Lid and mount of a tiny indoor servo, 300,000 a year. z = 0 is the seam on the 16 × 8.2 mm case below; origin at mid-length.

- Output gear at (3.9, 0): wheels up to 6.56 across, top z 5.525, then a 4.0 journal; floats 0.075 each way. Its dog (radius 3, 30° wide, 0.55 high, at +x in mid-travel) must stop at ±95° under 34 mN m.
- Pin, 1.0, at (−0.25, 0), top z 6.6. Its gears are up to 6.66 across to z 3.1, then 2.85 to z 5.7, and lift 0.15.
- Gear at (−4.27, 1.19): 4.85 across, top z 1.7; keep it on its pin with 0.15 float.
- Motor pinion at (−5.48, −1.66): 2.0 across, top z 2.1.
- Screws, 1.0, at (7, ±3.1); heads 1.8 across, seated at z 5.9.
- Ribbed pegs, 0.8 × 0.9, at (−7.1, ±3.1).
- A lip 6.9 wide, 0.5 high, enters from below.
- Mounting holes, 1.8, at x ±9.75.

The lid is also a bearing and an end stop, so those features belong on one mould core, where their positions can't drift apart. PA6 is tough enough for the ears and serves as the bearing.

The roof stays low, 4.1 mm, toward −x, where the gears end by z 3.1. The output and the tall pinion get a 6.5 mm tower, with a small boss capping the pin.

The journal's bore is 4.06. Round it runs a track of radius 3.05 that spans 220°, so the 30° dog meets its ends at ±95°. With the gear at its lowest, stall torque puts about 35 MPa on the stop. The wall over the track is only 0.35 mm, with a raised ring over its inner part.

A post over the small gear keeps it on its pin. The peg holes are 0.7, for the ribs to bite. The ears are 0.7 thick and flush with the seam, so the servo sits flat on its mount.

The part in build123d (millimetres):

```python
"""Top cover."""

import math
from collections import namedtuple
from build123d import *

case_l, case_w, corner_r = 16, 8.2, 0.6
edge_r = 0.15
small_r = 0.08
wall, draft_angle = 0.6, 0.5
inner_l, inner_w = case_l - 2 * wall, case_w - 2 * wall
lead_in = 0.15
knurl_press = 0.1
Mesh = namedtuple("Mesh", "module pinion wheel centres pressure_angle pinion_shift pinion_d wheel_d backlash root_clearance")
stack_centres = 4.15
meshes = [Mesh(0.15, 10, 31, 3.1, 20, 0.5, 1.94, 4.85, 0.03, 0.35),
          Mesh(0.16, 12, 40, 4.19, 20, 0.4, 2.38, 6.66, 0.03, 0.35),
          Mesh(0.2, 10, 31, stack_centres, 20, 0.4, 2.54, 6.56, 0.02, 0.25),
          Mesh(0.18, 12, 34, stack_centres, 25, 0.18, 2.6, 6.46, 0.02, 0.18),
          Mesh(0.25, 9, 24, stack_centres, 25, 0.23, 2.85, 6.48, 0.025, 0.18)]


def step(start, length, angle):
    return (start[0] + length * math.cos(math.radians(angle)), start[1] + length * math.sin(math.radians(angle)))


first_pin_angle = 163.5
output_at = (case_l / 2 - case_w / 2, 0)
centre_at = step(output_at, stack_centres, 180)
first_at = step(centre_at, meshes[1].centres, first_pin_angle)
end_float = 0.15
journal_play = 0.06
pad_h = 0.1
wheel_gap = 0.2  # between wheels that overlap, more than their end float
gear1_wheel, gear2_wheel, gear3_wheel, gear4_wheel = 0.7, 0.7, 0.7, 1.2
gear1_pinion = gear2_wheel + wheel_gap
gear2_pinion = gear3_wheel + 2 * wheel_gap
gear3_pinion = wheel_gap + gear4_wheel + end_float
gear4_pinion = 2.6
gear1_top = pad_h + gear1_pinion + gear1_wheel
gear3_z = pad_h + gear2_wheel + wheel_gap
gear3_top = gear3_z + gear3_wheel + gear3_pinion
gear4_z = pad_h + gear2_wheel + gear2_pinion
output_z = gear3_top + end_float / 2
output_wheel, journal_d = 2.2, 4
stop_angle = 95
dog_r, dog_h, dog_angle, dog_play = 3, 0.55, 30, 0.05
output_ceiling = output_z + output_wheel + end_float / 2
track_r, track_top = dog_r + dog_play, output_ceiling + dog_h
roof_h, roof_chamfer, roof_blend = 4.1, 0.9, 0.8
tower_h, tower_r, lobe_r, tower_blend = 6.5, 4.2, 2.3, 0.6
ring_d, ring_h = 5.7, 0.15
boss_x, boss_l, boss_w, cover_h = -0.8, 2.9, 2.1, 7.1
dimple_x, dimple_d, dimple_depth = -1.4, 1.2, 0.15
ear_t, ear_span, ear_shoulder, ear_corner_r, ear_hole_d, ear_pitch = 0.7, 23, 19.8, 0.5, 1.8, 19.5
recess_size, recess_r, recess_z = 2, 1, 5.9
output_room_d, pinion_room_d, gear1_room_d = 6.7, 3.2, 5.1
keeper_d = 1.2  # post that keeps gear 1 on its pin
screw_x = 7
screw_y = 3.1
screw_hole_d = 1.1
column_r = 1
screws_at = [(screw_x, side * screw_y) for side in (-1, 1)]
peg_x = -7.1
peg_d = 0.8
peg_hole_depth = 2.8
peg_column_r = 0.85
pegs_at = [(peg_x, side * screw_y) for side in (-1, 1)]
centre_pin_d = 1
centre_pin_top = 6.6
pin_play = 0.005  # the centre pin stands still in the top cover, and locates it
LOW = (Align.CENTER, Align.CENTER, Align.MIN)
HIGH = (Align.CENTER, Align.CENTER, Align.MAX)


def level(z):
    return Plane.XY.offset(z)


def edges_at(shape, z, select=Select.ALL):
    return shape.edges(select).filter_by_position(Axis.Z, z - 1e-4, z + 1e-4).filter_by(lambda e: e.bounding_box().size.Z < 1e-4)


def drafted(sketch, height):
    """A sketch extruded up or down, its sides leaning in by the mould's draft."""
    z = sketch.faces()[0].center().Z
    with BuildPart() as prism:
        extrude(sketch, amount=abs(height), dir=(0, 0, math.copysign(1, height)))
        sides = prism.faces().filter_by(lambda f: abs(f.normal_at().Z) < 0.5)
        draft(sides, Plane((0, 0, z), z_dir=(0, 0, math.copysign(1, height))), draft_angle)
    return prism.part


def bore(d, depth, mouth=lead_in):
    """A hole that runs up from z = 0, with a lead-in at its mouth."""
    with BuildPart() as hole:
        Cylinder(d / 2, depth, align=LOW)
        Cone(d / 2 + mouth, d / 2, mouth, align=LOW)
    return hole.part


def corner_columns(places, radius):
    """Plan of columns that fill corners of the case, round toward its middle."""
    with BuildSketch() as plan:
        with Locations(*[(x + math.copysign(2, x), y + math.copysign(2, y)) for x, y in places]):
            RectangleRounded(4 + 2 * radius, 4 + 2 * radius, radius)
    return plan.sketch


def sector(radius, angle):
    """A sector of a circle, symmetric about +x."""
    with BuildSketch() as plan:
        with BuildLine():
            arc = CenterArc((0, 0), radius, -angle / 2, angle)
            Polyline(arc @ 1, (0, 0), arc @ 0)
        make_face()
    return plan.sketch


def root_blend(upright, z, x_end=case_l):
    """The blend round an upright's foot on a level face at z; it stops short of the rounded side edges."""
    with BuildPart() as blend:
        add(upright)
        Box(2 * case_l, 2 * case_w, z, align=LOW)
        fillet(edges_at(blend, z).filter_by(lambda e: abs(e.center().X) < case_l - 1 and abs(e.center().Y) < case_w - 1), edge_r)
        with Locations((x_end, 0, z)):
            Box(2 * case_l, case_w - 3 * edge_r, 2 * edge_r, align=(Align.MAX, Align.CENTER, Align.MIN), mode=Mode.INTERSECT)
    return blend.part


def cover_skin():
    """The top cover's outside: low roof, tower with its lobe, and ears."""
    with BuildSketch() as case_plan:
        RectangleRounded(case_l, case_w, corner_r)
    with BuildSketch() as low_plan:
        add(case_plan.sketch)
        with Locations(output_at):
            Rectangle(case_l, 2 * case_w, align=(Align.MIN, Align.CENTER), mode=Mode.SUBTRACT)
    with BuildSketch() as tower_plan:
        with Locations(output_at):
            Circle(tower_r)
            Rectangle(case_l, 2 * case_w, align=(Align.MIN, Align.CENTER))
        with Locations(centre_at):
            Circle(lobe_r)
        RectangleRounded(case_l, case_w, corner_r, mode=Mode.INTERSECT)
        offset(amount=tower_blend)
        offset(amount=-tower_blend)
        fillet(tower_plan.vertices().filter_by_position(Axis.X, output_at[0] - 1.5, output_at[0] - 0.5), tower_r - 1)
    with BuildSketch() as ear_plan:
        with BuildLine():
            for end in (-1, 1):
                ThreePointArc((end * ear_shoulder / 2, -case_w / 2), (end * ear_span / 2, 0), (end * ear_shoulder / 2, case_w / 2))
                Line((-ear_shoulder / 2, end * case_w / 2), (ear_shoulder / 2, end * case_w / 2))
        make_face()
        fillet(ear_plan.vertices(), ear_corner_r)
    low_body, tower_body, ear_body = drafted(low_plan.sketch, roof_h), drafted(tower_plan.sketch, tower_h), drafted(ear_plan.sketch, ear_t)
    with BuildPart() as low:
        add(low_body)
        with BuildSketch(Plane.XZ):
            Polygon((-case_l / 2, roof_h - roof_chamfer), (-case_l / 2 + roof_chamfer, roof_h), (-case_l / 2, roof_h), align=None)
        extrude(amount=case_w, both=True, mode=Mode.SUBTRACT)
        fillet(edges_at(low, roof_h).sort_by(Axis.X)[0], roof_blend)
        roof_edges = low.edges().filter_by(lambda e: e.bounding_box().min.Z > roof_h / 2 and e.center().X < 0)
        fillet(roof_edges.filter_by(lambda e: abs(e.center().Y) > corner_r or e.center().Z < roof_h - roof_chamfer / 2), edge_r)
    with BuildPart() as tower:
        add(tower_body)
        with BuildSketch(level(recess_z)):  # recesses for the screw heads
            with Locations(*[(case_l / 2, side * case_w / 2) for side in (-1, 1)]):
                RectangleRounded(2 * recess_size, 2 * recess_size, recess_r)
        extrude(amount=cover_h, mode=Mode.SUBTRACT)
        fillet(edges_at(tower, tower_h), edge_r)
        rims = edges_at(tower, recess_z).filter_by(lambda e: e.center().X > case_l / 2 - corner_r / 2 or abs(e.center().Y) > (case_w - corner_r) / 2)
        fillet(rims, small_r)
    with BuildPart() as ears:
        add(ear_body)
        fillet(edges_at(ears, ear_t), edge_r)
    with BuildPart() as skin:
        add(low.part)
        add(tower.part)
        add(ears.part)
        add(root_blend(drafted(case_plan.sketch, 2 * ear_t), ear_t))
        add(root_blend(tower_body, roof_h, output_at[0]))
    return skin.part


skin = cover_skin()
screw_columns, peg_columns = corner_columns(screws_at, column_r), corner_columns(pegs_at, peg_column_r)
with BuildSketch() as room_plan:
    Rectangle(inner_l, inner_w)
    add(screw_columns, mode=Mode.SUBTRACT)
    add(peg_columns, mode=Mode.SUBTRACT)
ceiling = roof_h - wall
pinion_ceiling = gear4_z + gear4_wheel + gear4_pinion + end_float
room, track = drafted(room_plan.sketch, ceiling), sector(track_r, 2 * stop_angle + dog_angle)
with BuildPart() as gear_room:
    add(room)
    with BuildSketch(Plane.XZ):
        Polygon((-inner_l / 2, ceiling - roof_chamfer / 2), (-inner_l / 2 + roof_chamfer / 2, ceiling), (-inner_l / 2, ceiling), align=None)
    extrude(amount=case_w, both=True, mode=Mode.SUBTRACT)
    with Locations(first_at):
        Cylinder(gear1_room_d / 2, gear1_top + wheel_gap, align=LOW)
    with Locations((*first_at, gear1_top + end_float)):
        Cylinder(keeper_d / 2, ceiling, align=LOW, mode=Mode.SUBTRACT)
    with Locations(output_at):
        Cylinder(output_room_d / 2, output_ceiling, align=LOW)
    with BuildSketch():  # the dog's track, whose ends are the stops
        with Locations(output_at):
            add(track)
    extrude(amount=track_top)
    with Locations(centre_at):
        Cylinder(pinion_room_d / 2, pinion_ceiling, align=LOW)
with BuildPart() as cover:
    add(skin)
    with Locations((*output_at, tower_h)):
        Cylinder(ring_d / 2, ring_h, align=LOW)
    fillet(edges_at(cover, tower_h + ring_h), small_r)
    with BuildSketch(level(tower_h - edge_r)):  # boss that caps the centre pin
        with Locations((boss_x, 0)):
            SlotOverall(boss_l, boss_w)
    extrude(amount=cover_h - tower_h + edge_r)
    fillet(edges_at(cover, tower_h, Select.LAST), small_r)
    fillet(edges_at(cover, cover_h), edge_r)
    with Locations((dimple_x, 0, cover_h)):
        Cone(dimple_d / 2 - dimple_depth, dimple_d / 2, dimple_depth, align=HIGH, mode=Mode.SUBTRACT)
    add(gear_room.part, mode=Mode.SUBTRACT)
    with Locations((*output_at, output_ceiling)):
        add(bore(journal_d + journal_play, cover_h - output_ceiling, lead_in / 2), mode=Mode.SUBTRACT)
    with Locations((*centre_at, pinion_ceiling)):
        add(bore(centre_pin_d + pin_play, centre_pin_top - pinion_ceiling, lead_in / 2), mode=Mode.SUBTRACT)
    with Locations(*screws_at):
        Cylinder(screw_hole_d / 2, recess_z, align=LOW, mode=Mode.SUBTRACT)
    with Locations(*pegs_at):
        add(bore(peg_d - knurl_press, peg_hole_depth, lead_in / 2), mode=Mode.SUBTRACT)
    with GridLocations(ear_pitch, 0, 2, 1):
        Cylinder(ear_hole_d / 2, ear_t, align=LOW, mode=Mode.SUBTRACT)

result = cover.part
```
